At the end of an endoscope holder, a vertical tube meets a horizontal tilting shaft; this part is the housing where they cross. Origin: crossing point. Z runs along the shaft toward the scope, X up the tube.

- Shaft bearings: 26 x 5 mm outside at Z 12 to 17 with a 26 mm wiper in front to Z 19; 21 x 5 mm at Z -25 to -20.
- Brake, 44 mm across, on the back face at Z -25: three M3 on a 35 mm circle, screwed from the front.
- Tube: 28 mm spigot ending at X 26, bonded, with a 4 x 6 mm pin at X 33, which enters from the -Y side and stops short of the tube's bore.
- A 3 mm cable comes down the tube and leaves through the back, clear of the shaft.
- A rear cap, 56 mm outside and 51 mm inside, slides on from Z -25 to -19; two M3 hold it.
- Stops for ±120° of tilt: two 3 mm shaft pins, at Z -9.7 and -14.3, reach 11.5 mm from the axis and point up the tube at zero tilt.
- Load: 1 kg at Z 64; brake torque 2.5 Nm. Visible, wiped down. 60 a year.

Loads are small: 1 kg at Z 64 puts a few tens of newtons on bearings 37 mm apart. True seats matter more, so both bearing bores are turned in one chucking from 6061 bar. The outline is then milled: a 56 mm round that matches the cap, with a 36 mm wide collar rising to X 40 for the tube. The collar leaves 4 mm of wall beside the 28 mm seat.

Behind Z -19 the body steps down to a 50.9 mm spigot for the cap, with two radial M3 threads.

The cable drops into a 22 mm well under the tube and turns into an 8 mm hole at X 22 that runs out of the back, outside the bearing bore. The brake's screws pass right through the head in 9 mm deep counterbores, so their heads lie below the face.

Four reamed 3 mm holes, in pairs at ±137.5°, take the stop pins. Tumbling and black anodising finish the visible faces.

The part in OpenSCAD (millimetres):

```openscad
// Barrel head.

$fn = 180;
eps = 0.1;

ROLL_RANGE = 120;
BRAKE_SCREW_CIRCLE = 35;    // tilt
STOP_LEVELS = [-9.7, -14.3];
STOP_LOSS = 17.5;
WIPER_D = 26;
TUBE_BORE = 22;
TUBE_SPIGOT = 28;
TUBE_END = 26;
BARREL_D = 56;
HEAD_HALF = 19;
HEAD_BACK = -25;
COLLAR_W = 36;
COLLAR_H = 40;
COLLAR_FILLET = 9;
CAP_BORE = 51;
HEAD_BLANK = 90;
HEAD_CHAMFER = 1;
PITCH_3 = 0.5;
CLEARANCE_3 = 3.4;
LEAD_IN = 0.4;
PIN_PRESS = 0.02;

COLLAR_PIN = 33;
CAP_SCREW_Z = -22;
CAP_SCREW_ANGLES = [120, 240];
CABLE_R = 22.5;
TILT_STOPS = [-ROLL_RANGE - STOP_LOSS, ROLL_RANGE + STOP_LOSS];

head_length = HEAD_HALF - HEAD_BACK;


// A hole that goes down from the origin.
module hole(d, depth) {
    translate([0, 0, -depth]) cylinder(d = d, h = depth + eps);
}

// Places children on a radius, with z pointing outwards.
module radial(radius, angle, z) {
    rotate([0, 0, angle]) translate([radius, 0, z]) rotate([0, 90, 0]) children();
}

module barrel() {
    r = BARREL_D / 2;
    translate([0, 0, HEAD_BACK]) cylinder(r = r, h = head_length - HEAD_CHAMFER);
    translate([0, 0, HEAD_BACK])
        rotate_extrude()
            polygon([[0, 0], [r, 0], [r, head_length - HEAD_CHAMFER],
                     [r - HEAD_CHAMFER, head_length], [0, head_length]]);
}

module collar() {
    c = HEAD_CHAMFER;
    hull() {
        translate([0, -COLLAR_W / 2, HEAD_BACK])
            cube([COLLAR_H, COLLAR_W, head_length - c]);
        translate([0, -COLLAR_W / 2 + c, HEAD_BACK])
            cube([COLLAR_H - c, COLLAR_W - 2 * c, head_length]);
    }
}

// The fillets between the barrel and the collar, chamfered at the top.
module collar_fillets() {
    r = COLLAR_FILLET;
    y = COLLAR_W / 2 + r;
    x = sqrt(pow(BARREL_D / 2 + r, 2) - y * y);
    difference() {
        translate([0, 0, HEAD_BACK])
            linear_extrude(head_length) polygon([[0, 0], [x, -y], [x, y]]);
        for (side = [-1, 1]) translate([x, side * y, 0]) {
            translate([0, 0, HEAD_BACK - eps]) cylinder(r = r, h = head_length + 2 * eps);
            translate([0, 0, HEAD_HALF - HEAD_CHAMFER])
                cylinder(r1 = r, r2 = r + HEAD_CHAMFER + eps, h = HEAD_CHAMFER + eps);
        }
    }
}

// The turned blank, with the cap's spigot and the bearing seats.
// The bore for the shaft: a 6801 behind a lip, and a 6803 with the wiper before it.
module head_section() {
    spigot = (CAP_BORE - 0.1) / 2;
    wiper = WIPER_D / 2;
    back = HEAD_BACK;
    front = HEAD_HALF;
    polygon([
        [spigot - LEAD_IN, back], [spigot, back + LEAD_IN],
        [spigot, -HEAD_HALF], [HEAD_BLANK / 2, -HEAD_HALF],
        [HEAD_BLANK / 2, front],
        [wiper + LEAD_IN, front], [wiper, front - LEAD_IN],
        [wiper, front - 7], [12, front - 7],
        [12, back + 7],
        [9.5 + LEAD_IN, back + 7], [9.5, back + 7 - LEAD_IN],
        [9.5, back + 5], [10.5, back + 5],
        [10.5, back + LEAD_IN], [10.5 + LEAD_IN, back]
    ]);
}

module head_holes() {
    // brake
    for (a = [60, 180, 300])
        rotate([0, 0, a]) translate([BRAKE_SCREW_CIRCLE / 2, 0, HEAD_HALF]) {
            hole(CLEARANCE_3, head_length + 0.5);
            hole(6.5, 9);    // counterbores to DIN 974-1
        }

    // tube
    radial(COLLAR_H, 0, 0) {
        hole(TUBE_SPIGOT, COLLAR_H - TUBE_END + 0.5);
        translate([0, 0, -LEAD_IN])
            cylinder(r1 = TUBE_SPIGOT / 2, r2 = TUBE_SPIGOT / 2 + LEAD_IN + eps, h = LEAD_IN + eps);
    }

    // well
    radial(TUBE_END, 0, 0) hole(TUBE_BORE, 9);

    // cable
    translate([CABLE_R - 0.5, 0, HEAD_BACK]) rotate([180, 0, 0])
        hole(8, -HEAD_BACK - 8 + 0.5);

    // pin
    translate([COLLAR_PIN, -COLLAR_W / 2, 0]) rotate([90, 0, 0]) hole(4, 5);

    // stops
    for (a = TILT_STOPS, z = STOP_LEVELS)
        radial(BARREL_D / 2, a, z) hole(3 - PIN_PRESS, 17);

    // cap: threads stand at their major diameter
    for (a = CAP_SCREW_ANGLES)
        radial(CAP_BORE / 2, a, CAP_SCREW_Z) {
            hole(3, 7);
            hole(3 - PITCH_3, 7 + 2 * PITCH_3);
        }
}

module head() {
    difference() {
        intersection() {
            union() {
                barrel();
                collar();
                collar_fillets();
            }
            rotate_extrude() head_section();
        }
        head_holes();
    }
}

head();
```
